- Purpose: close the underside of a greased screw jack, keep dirt out and centre the jack in the plate it stands on.
- Datum is the jack's mounting face, on top of a 7.94 mm steel plate with a 44.4 mm hole.
- The housing has a recess in that face, 50 mm across and 3 mm deep, on the same axis.
- Inside, a turning nut of 35 mm diameter reaches 24 mm below the datum.
- The lifting screw carries a 34 mm disc and a screw head. At its lowest it reaches 96 mm below the datum; it rises up to 54 mm from there.
- A caster seat lies 105 mm below the datum.
- No working load; the jack's bolts carry the forces. Indoor use.
- 800 needed a year.

A cup with a collar suits the lathe, and with no load to carry it can be 6061 aluminium.

The outside is 44 mm, which leaves 0.2 mm all round in the plate's hole, close enough to pilot the jack while its bolts go in. The 49.9 mm collar sits in the housing's recess and is trapped when the jack is bolted down, so the bond only has to seal and hold it during assembly.

The 38 mm bore clears the nut by 1.5 mm and the disc by 2 mm. The tube ends 100 mm down with a 2 mm floor, so the screw's lowest point stays 2 mm above the floor and the caster seat is 5 mm away.

A 2 mm hole in the floor lets air in and out as the screw moves.

CAD program (FreeCAD, mm):

```python
"""Protection tube. Closes the jack from below and keeps its grease; it is also the jack's pilot in the lift plate."""

import FreeCAD as App
import Part
from FreeCAD import Vector

tube_d, tube_bore, tube_l, tube_recess = 44, 38, 100, (50, 3)


def turned(*points):
    """A solid of revolution about z from (diameter, z) points."""
    profile = [Vector(d / 2, 0, z) for d, z in points]
    face = Part.Face(Part.makePolygon(profile + profile[:1]))
    return face.revolve(Vector(0, 0, 0), Vector(0, 0, 1), 360)


tube_outside = [(tube_d - 2, -tube_l), (tube_d, 1 - tube_l), (tube_d, 0.2), (tube_recess[0] - 0.1, 0.2), (tube_recess[0] - 0.1, tube_recess[1])]
tube_floor, tube_vent = 2, 2

tube = turned((tube_vent, -tube_l), *tube_outside, (tube_bore, tube_recess[1]), (tube_bore, tube_floor - tube_l), (tube_vent, tube_floor - tube_l))

result = tube
Part.show(result)
```
